We need the removable plate that carries the electronics of a spraying drone and covers the well holding its power board. It lies on a flat metal deck with a six-sided opening, 148 mm across flats, with flats at 0°, 60° and so on. The deck has four M4 threads on a 96 mm radius at 30°, 150°, 210° and 330°. From the centre, with 90° toward the nose, it carries a controller 72 mm wide by 48 mm deep in the middle, units 34 mm deep centred 76 mm fore and aft, and units up to 38 by 62 mm centred 68 mm to each side. All are taped on and weigh 0.26 kg together.

Leads come up from the well between the controller and the fore and aft units. Live 51.8 V terminals lie below, so the plate must not conduct. It sees damp air and up to 2.2 g; 300 a year.

The plate must insulate, stay flat when damp and carry only 0.26 kg, about 6 N at 2.2 g. Phenolic laminate 3 mm thick does that, and routing it from sheet needs no tool, which suits 300 a year. Bare aluminium would be stiffer, but it is the wrong thing to lower over live terminals.

I make it a hexagon 186 mm across flats, so it overlaps the opening by 19 mm on every side. The four screws fall in its corners, where 4.5 mm holes keep more than 7 mm of material to the edge.

Between the controller and each end unit there is a strip 35 mm deep. A slot 72 by 18 mm in each strip passes the leads and leaves 8 mm to the controller and 9 mm to the other unit. The slots have full round ends, so no sharp corner starts a crack. Sharp 90° rims can chafe through a lead in flight, so the rims of both slots are rounded to 1 mm, above and below. The rounding takes 1 mm of each gap, which leaves 7 mm of flat beside the controller and 8 mm beside the other unit. A standard rounding cutter does it on the router, from both sides.

CAD program (CadQuery, mm):

```python
"""Deck hatch. The plate that carries the avionics."""

import math
import cadquery as cq

HATCH_T, HATCH_FLAT, HATCH_SCREW_R, HATCH_SLOT_Y, HATCH_SLOT = 3, 93, 96, 41, (72, 18)
HATCH_SLOT_ROUND = 1  # on the slots' rims, so that they don't chafe the leads
BOARD_SCREWS = (30, 150, 210, 330)


def polar(radius, degrees):
    return radius * math.cos(math.radians(degrees)), radius * math.sin(math.radians(degrees))


HATCH_HOLES = [polar(HATCH_SCREW_R, a) for a in BOARD_SCREWS]


def hexagon(flat, corner):
    """A hexagon with flats at 0°, 60° and so on."""
    return cq.Sketch().regularPolygon(flat / math.cos(math.radians(30)), 6).vertices().fillet(corner).reset()


hatch = (
    cq.Workplane("XY")
    .placeSketch(hexagon(HATCH_FLAT, 12))
    .extrude(HATCH_T)
    .pushPoints([(0, HATCH_SLOT_Y), (0, -HATCH_SLOT_Y)])
    .slot2D(*HATCH_SLOT)
    .cutBlind(HATCH_T)
)

# the slots' rims, above and below
reach_x, reach_y = HATCH_SLOT[0] / 2 + 1, HATCH_SLOT_Y + HATCH_SLOT[1] / 2 + 1
hatch = (
    hatch.faces("|Z")
    .edges(cq.selectors.BoxSelector((-reach_x, -reach_y, -1), (reach_x, reach_y, HATCH_T + 1)))
    .fillet(HATCH_SLOT_ROUND)
)

screw_holes = cq.Workplane("XY").pushPoints(HATCH_HOLES).circle(4.5 / 2).extrude(HATCH_T)

result = hatch.cut(screw_holes)
```
